- Holds a vacuum robot's roller in its well; the owner removes it by hand to clear hair.
- Datum: on the underside, below the roller's axis at mid-width. X left, Y forward, heights from the underside.
- Roller: axis 9 mm up, 38 mm across, X −70.5 to 64.5; end caps 24 mm across.
- A loose 12 mm square bearing block, X 70.6 to 78, must be kept in its seat.
- Right end: the boss of the roller's drive, 21.6 mm across on the roller's axis, reaches in to X −81.8.
- Front: windows 4.4 x 7 mm in a 2 mm skin, at X ±80.8, Y 16 to 23.
- Rear: a wall at Y −36.2 with openings 14.4 mm wide at X ±45, 3 to 7.5 mm up. The pocket before it is 15.5 mm deep.
- Carries a rubber strip and its bar by four screws, X ±22 and ±65.5, Y −26.
- Floor 10 mm below.
- A sill may push it back with 25 N.
- 100,000 yearly.

It must come off without tools yet survive a sill, so it hooks in front and snaps behind. Moulded ABS gives both, with springy latches in the same piece.

The frame is 170 x 59 mm and stands 4.5 mm below the underside, with a mouth of 152 x 35 mm. Two toes reach 1.9 mm over the front skin. Four heels meet the rear wall after about 0.4 mm, so a knock can't push the toes out.

A straight latch in such a shallow pocket would be stiff. Each is folded into a hairpin, 20 mm wide with legs about 1.3 mm thick, and carries a barb of 1.2 mm.

Arches of 13.4 mm inner radius span the ends beyond the roller's caps, and clear the drive's boss by 2.6 mm. They reach 6.2 mm below the underside and leave 3.8 mm to the floor, which is the lowest point. Ribs in the left arch trap the bearing block. The mouth's front lip is bevelled.

CAD program (CadQuery, mm):

```python
"""Roller frame. It lies on its back: z = 86 is the robot's underside, z grows toward the floor, and the roller's axis is at y = -32, z = 77."""

import math
import cadquery as cq


def both(*points):
    """Each point and its mirror image across the centre line."""
    return [(side * x, y) for x, y in points for side in (1, -1)]


THIN = 1.6
DRAFT, RIB_DRAFT, SHUT_OFF = 1, 0.6, 3  # the last where steel shuts on steel
SMALL_CLEAR_D = 2.5
BOTTOM_Z = 86
FLOOR_Z = 96
ROLLER_Y = -32
ROLLER_Z = 77
BLOCK = 12
BLOCK_X = (70.6, 78)
SHELF_Z = 70.5
FRAME_X, FRAME_Y, FRAME_Z, FRAME_UNDER_Z, ARCH_R = 85, (-68, -9), 90.5, 88, (13.4, 15.2)
MOUTH_X, MOUTH_Y, FRAME_HOOK_X = 76, (-50, -14.6), 80.8
FRAME_SCREWS = both((22, -58), (65.5, -58))
FRAME_HEEL, FRAME_HEEL_Z = (1.2, 6.5), BOTTOM_Z - 3
FRAME_HEELS = both(*[(x, FRAME_Y[0] + 3.4) for x in (67, 71)])
LATCH_X, LATCH_W, LATCH_Z, LATCH_KNEE, LATCH_BARB = 45, 20, 83, SHELF_Z + 1, 1.2
FRAME_SCREW_Z = FRAME_UNDER_Z + 1


def prism(x0, x1, y0, y1, z0, z1, lean=RIB_DRAFT, r=0):
    """A rectangle, true at z0, extruded to z1; its sides lean in by the draft, or out if that is negative."""
    height, grow = abs(z1 - z0), 0
    if lean < 0:  # drawn from its wide end
        grow = height * math.tan(math.radians(-lean))
        z0, z1 = z1, z0
    sketch = cq.Sketch().rect(x1 - x0 + 2 * grow, y1 - y0 + 2 * grow)
    if r:
        sketch = sketch.vertices().fillet(r)
    plane = cq.Plane(((x0 + x1) / 2, (y0 + y1) / 2, z0), (1, 0, 0), (0, 0, z1 - z0))
    return cq.Workplane(plane).placeSketch(sketch).extrude(height, taper=abs(lean))


def along_x(points, x0, x1):
    """An outline in (y, z), extruded along x."""
    return cq.Workplane("YZ", origin=(x0, 0, 0)).polyline(points).close().extrude(x1 - x0)


def pins(d, z0, z1, centres):
    return cq.Workplane("XY", origin=(0, 0, z0)).pushPoints(centres).circle(d / 2).extrude(z1 - z0)


def arch(r, x0, x1, foot=BOTTOM_Z):
    half = math.sqrt(r**2 - (foot - ROLLER_Z) ** 2)
    return (
        cq.Workplane("YZ", origin=(x0, 0, 0))
        .moveTo(ROLLER_Y - half, foot)
        .threePointArc((ROLLER_Y, ROLLER_Z + r), (ROLLER_Y + half, foot))
        .close()
        .extrude(x1 - x0)
    )


def latch_notch(x):
    return prism(x - LATCH_W / 2 - 1.3, x + LATCH_W / 2 + 1.3, FRAME_Y[0] - 1, -62.3, BOTTOM_Z, FLOOR_Z, -DRAFT)


def latch_width(x):
    return prism(x - LATCH_W / 2, x + LATCH_W / 2, -70, -55, FRAME_Z, LATCH_KNEE - 0.1, SHUT_OFF)


def latch_pin(x):
    y0, knee = FRAME_Y[0], LATCH_KNEE
    outline = [
        (-61, FRAME_Z - 1), (-61.6, knee), (-67.2, knee), (y0 + 0.2, LATCH_Z - 3.6), (y0 + 0.1, FRAME_Z - 0.6),
        (y0 + 1.5, FRAME_Z - 0.6), (-66, knee + 1.2), (-62.8, knee + 1.2), (-62.4, FRAME_Z - 1),
    ]
    pin = along_x(outline, x - 11, x + 11)
    pin = pin.edges("|X").filter(lambda e: abs(e.Center().z - knee - 1.2) < 0.01).fillet(1.4)
    pin = pin.faces("<Z").edges("|X").fillet(2.6)
    return pin.intersect(latch_width(x))


def make_roller_frame():
    (y0, y1), z0 = FRAME_Y, BOTTOM_Z
    frame = prism(-FRAME_X, FRAME_X, y0, y1, z0, FRAME_Z, 3, r=3).faces(">Z").edges().fillet(0.8)
    frame = frame.cut(along_x([(-57, FRAME_Z), (y0 - 1, FRAME_Z - 1.1), (y0 - 1, FLOOR_Z), (-57, FLOOR_Z)], -100, 100))
    frame = frame.cut(prism(-FRAME_X + THIN, FRAME_X - THIN, y0 + THIN, y1 - THIN, z0, FRAME_UNDER_Z, DRAFT, r=1.4))

    # The mouth, with a bevelled front lip and two nibs
    lip = MOUTH_Y[1]
    frame = frame.union(prism(-MOUTH_X - 1.4, MOUTH_X + 1.4, lip, y1 - 1, z0, FRAME_UNDER_Z + 0.5, 0))
    frame = frame.cut(prism(-MOUTH_X, MOUTH_X, *MOUTH_Y, z0, FLOOR_Z, -DRAFT))
    frame = frame.cut(along_x([(lip - 0.5, z0 + 0.4), (lip + 2.8, FRAME_Z + 0.3), (lip - 0.5, FRAME_Z + 0.3)], -MOUTH_X, MOUTH_X))
    for x in (-25, 25):
        frame = frame.union(prism(x - 1.3, x + 1.3, lip + 0.3, lip + 3.1, z0 + 1, FRAME_Z - 0.4, 3))

    # Arches over the roller's ends; the left one traps the bearing block
    frame = frame.union(
        arch(ARCH_R[1], -FRAME_X, -MOUTH_X + 1, FRAME_UNDER_Z)
        .intersect(prism(-FRAME_X + 0.1, -MOUTH_X + 0.8, -60, 0, z0, FLOOR_Z, 3))
    )
    frame = frame.union(
        arch(ARCH_R[1], MOUTH_X - 3.6, FRAME_X, FRAME_UNDER_Z)
        .intersect(prism(MOUTH_X - 3.6, FRAME_X - 1.4, -60, 0, z0, FLOOR_Z, 12))
    )
    for x0, x1 in ((-FRAME_X - 1, -MOUTH_X + 3), (MOUTH_X - 5, FRAME_X - 4.4)):
        frame = frame.cut(arch(ARCH_R[0], x0 - 1, x1 + 1).intersect(prism(x0, x1, -60, 0, z0, FLOOR_Z, SHUT_OFF)))
    frame = frame.union(
        prism(BLOCK_X[1] - 3.4, BLOCK_X[1] + 0.5, ROLLER_Y - 0.8, ROLLER_Y + 0.8, ROLLER_Z + BLOCK / 2 + 0.1, FRAME_Z + 0.6, -DRAFT)
    )
    frame = frame.union(
        prism(BLOCK_X[1] + 0.25, FRAME_X - 3, ROLLER_Y - 1.4, ROLLER_Y + 1.4, ROLLER_Z + 1, FRAME_Z + 0.5, -DRAFT)
    )

    # Two toes in front, two hairpin latches behind
    toe = [(y1, z0 + 0.5), (y1 - 1.6, z0 + 0.5), (y1 - 1.6, z0 - 3.8), (y1 + 2, z0 - 3.8), (y1 + 2, z0 - 2.7), (y1, z0 - 2.1)]
    for x in (FRAME_HOOK_X, -FRAME_HOOK_X):
        frame = frame.union(along_x(toe, x - 1.6, x + 1.6))
    barb = [(y0 + 0.6, LATCH_Z - 4), (y0 - LATCH_BARB, LATCH_Z - 0.7), (y0 - LATCH_BARB, LATCH_Z - 0.1), (y0 + 0.6, LATCH_Z - 0.1)]
    for x in (LATCH_X, -LATCH_X):
        frame = frame.cut(latch_notch(x)).union(latch_pin(x)).union(along_x(barb, x - 7, x + 7))

    # Heels bear on the rear wall, so that a knock from the front doesn't push the toes out
    width, length = FRAME_HEEL
    for x, y in FRAME_HEELS:
        frame = frame.union(
            prism(x - width / 2, x + width / 2, y - length / 2, y + length / 2, FRAME_UNDER_Z + 0.2, FRAME_HEEL_Z)
        )
    frame = frame.cut(pins(SMALL_CLEAR_D, z0, FLOOR_Z, FRAME_SCREWS))
    return frame.cut(pins(4.8, FRAME_SCREW_Z, FLOOR_Z, FRAME_SCREWS))


result = make_roller_frame()
```
